- One sheet of a servo motor's stator tooth: the last of the 66 in each 33 mm stack. The other 65 take their outline from it.
- Twelve teeth form the ring, each wound before it joins its neighbours. Datum: motor axis.
- Ring: 56.09 mm outside, 32 mm bore. The motor's aluminium frame, bored 56 mm, is shrunk onto it and carries the pin named below.
- Each rotor pole sends 0.98 T over a width of 7.4 mm into a tooth, alternating at up to 500 Hz.
- Coil: 65 turns of wire up to 0.544 mm, inside 0.13 mm liners.
- The sheet below has two pegs, 1.2 mm across and 0.25 high, on the tooth's centre line at radii 19.2 and 24.9. This sheet must lock onto them but not onto the next stack.
- A 2 mm pin in the rim sets the ring's angle. The joints between teeth are welded at the rim.
- 240,000 a year.

The flux alternates, so the sheet is insulated electrical steel, 0.5 mm thick, blanked in the die that also stacks it.

The tooth is 4.4 mm wide and carries 0.98 x 7.4 / 4.4 = 1.65 T, near the knee of this steel; a wider one would take room from the coil. The rim is 3.4 mm deep and carries half the flux, so it can spare a notch 2.1 wide and 1.2 deep for the pin. The tip spreads to 6.2 mm, which leaves a 2.1 mm slot opening.

A half-round tongue on one side enters a groove in the next tooth with 0.03 mm of play and lines the ring up. Small grooves at the rim keep the weld bead below the outside diameter.

Two 1.2 mm holes take the pegs below. Nothing stands out on the other face, so the next stack comes away free. The holes narrow the tooth in this one sheet only.

CAD program (CadQuery, mm):

```python
"""Stator end lamination. Holes in place of the pegs part one stack from the next."""

import math
import cadquery as cq

REAR_SEAT_D = 56
TEETH = 12
SHEET = 0.5
HALF_PITCH = 180 / TEETH
SHRINK = 0.09  # the frame goes on at 180 C; 100 K above the room, 0.026 is left, which holds over 30 N m
STATOR_D, STATOR_BORE = REAR_SEAT_D + SHRINK, 32
TOOTH_W, TIP_W, TIP_BACK, SLOT_FLOOR = 4.4, 6.2, 17.05, 24.6
TONGUE_AT, TONGUE_R, TONGUE_PLAY, WELD_GROOVE_R = 26.2, 0.65, 0.03, 0.4
INTERLOCKS = (19.2, 24.9)
INTERLOCK_D = 1.2
RIM_NOTCH = (1.2, 2.1)


def polar(r, degrees):
    return r * math.cos(math.radians(degrees)), r * math.sin(math.radians(degrees))


def tooth_outline():
    """One tooth with its share of the yoke. A half-round tongue lines it up with its neighbour; the notch in its rim takes the winder's grip, and the frame's pin."""
    a, b, far = TOOTH_W / 2, TIP_W / 2, STATOR_D
    side = [(STATOR_BORE / 2 - 1, b), (TIP_BACK, b), (TIP_BACK, a), (SLOT_FLOOR + 1, a)]
    wedge = (
        cq.Workplane("XY")
        .polyline([(0, 0), polar(far, -HALF_PITCH), polar(far, HALF_PITCH)])
        .close()
        .extrude(SHEET)
    )
    tooth = (
        cq.Workplane("XY")
        .polyline([(x, -y) for x, y in side] + side[::-1])
        .close()
        .extrude(SHEET)
    )
    rim_notch = (
        cq.Workplane("XY")
        .box(2 * RIM_NOTCH[0], RIM_NOTCH[1], SHEET, centered=(True, True, False))
        .edges("|Z")
        .fillet(SHEET / 2)
        .translate((STATOR_D / 2, 0, 0))
    )
    return (
        cq.Workplane("XY")
        .circle(STATOR_D / 2)
        .circle(SLOT_FLOOR)
        .extrude(SHEET)
        .intersect(wedge)
        .union(tooth)
        .edges("|Z")
        .filter(lambda e: abs(abs(e.Center().y) - a) < 1e-6)
        .fillet(SHEET / 2)
        .cut(cq.Workplane("XY").circle(STATOR_BORE / 2).extrude(SHEET))
        .union(cq.Workplane("XY").moveTo(*polar(TONGUE_AT, HALF_PITCH)).circle(TONGUE_R).extrude(SHEET))
        .pushPoints([polar(TONGUE_AT, -HALF_PITCH)])
        .circle(TONGUE_R + TONGUE_PLAY)
        .cutThruAll()
        # grooves that keep the weld's bead under the rim
        .pushPoints([polar(STATOR_D / 2, HALF_PITCH), polar(STATOR_D / 2, -HALF_PITCH)])
        .circle(WELD_GROOVE_R)
        .cutThruAll()
        .cut(rim_notch)
    )


result = (
    tooth_outline()
    .pushPoints([(x, 0) for x in INTERLOCKS])
    .circle(INTERLOCK_D / 2)
    .cutThruAll()
)
```
